A battery on our cargo craft is held by an M8 hand screw that goes down through a sheet strap. Crews must see at a glance whether the screw is home. Its round knob is 30 mm across. Home, the knob's underside stands 5 mm above the strap; if the battery is not fully in, it stands 14 mm above. We want a landing under the knob that makes the difference plain and keeps fingers and knob off the strap.

Measure along the strap from the inner of two M5 strap screws. The second is at 110 mm and the hand screw at 66.5 mm, all in one line. The strap is flat from -57 to 129 mm. On one side its edge is only 13 mm from that line.

There is no load beyond the clamping of the strap screws. It sits in the rain. Make 120 a year.

A raised knob shows best against a small gap. With 3 mm of plate on the strap, the knob stands 2 mm clear when home and 11 mm clear when it isn't.

The plate is a strip 142 x 24 mm, held by the two strap screws that are there anyway, so it needs no fixings of its own. It ends short of the strap's bends. Around the hand screw it widens to an eye 38 mm across, which gives 4 mm beyond the knob on each side. There it overhangs the strap's near edge by 6 mm, so the knob has plate under all of it.

The holes are plain clearance: 5.5 mm for the strap screws and 9 mm for the M8. Corners are rounded by 6 and 12 mm for the hands that work there. It is a flat piece with little load, so 5052 sheet is laser-cut, tumbled to take off the edges, and anodised.

The model, in FreeCAD:

```python
"""Lock plate. It lies on the strap at z = 0; x runs along the strap, with the inner strap screw at x = 50."""

import FreeCAD as App
import Part
from FreeCAD import Vector

CLEAR = {3: 3.4, 4: 4.5, 5: 5.5, 6: 6.6, 8: 9}  # clearance holes
PACK_W = 176
SHEET_T = 2
PACK_PLAY = 0.5
CRADLE_IN = 26
CRADLE_OUT = CRADLE_IN + PACK_W + 2 * (SHEET_T + PACK_PLAY)
STRAP_SCREWS_U = (50, 160)
PACK_U = (CRADLE_IN + CRADLE_OUT) / 2
LOCK_PLATE = (142, 24, 38)
LOCK_PLATE_T = 3


def rounded(width, height, corner, at=(0, 0)):
    box = Part.makeBox(width, height, LOCK_PLATE_T, Vector(at[0] - width / 2, at[1] - height / 2, 0))
    uprights = [e for e in box.Edges if e.BoundBox.ZLength > LOCK_PLATE_T / 2]
    return box.makeFillet(corner, uprights)


length, width, eye = LOCK_PLATE
plate = rounded(length, width, 6, (sum(STRAP_SCREWS_U) / 2, 0))
plate = plate.fuse(rounded(eye + 8, eye, 12, (PACK_U, 0))).removeSplitter()
for places, d in (([(u, 0) for u in STRAP_SCREWS_U], CLEAR[5]), ([(PACK_U, 0)], CLEAR[8])):
    for x, y in places:
        plate = plate.cut(Part.makeCylinder(d / 2, LOCK_PLATE_T, Vector(x, y, 0)))

result = plate
Part.show(result)
```
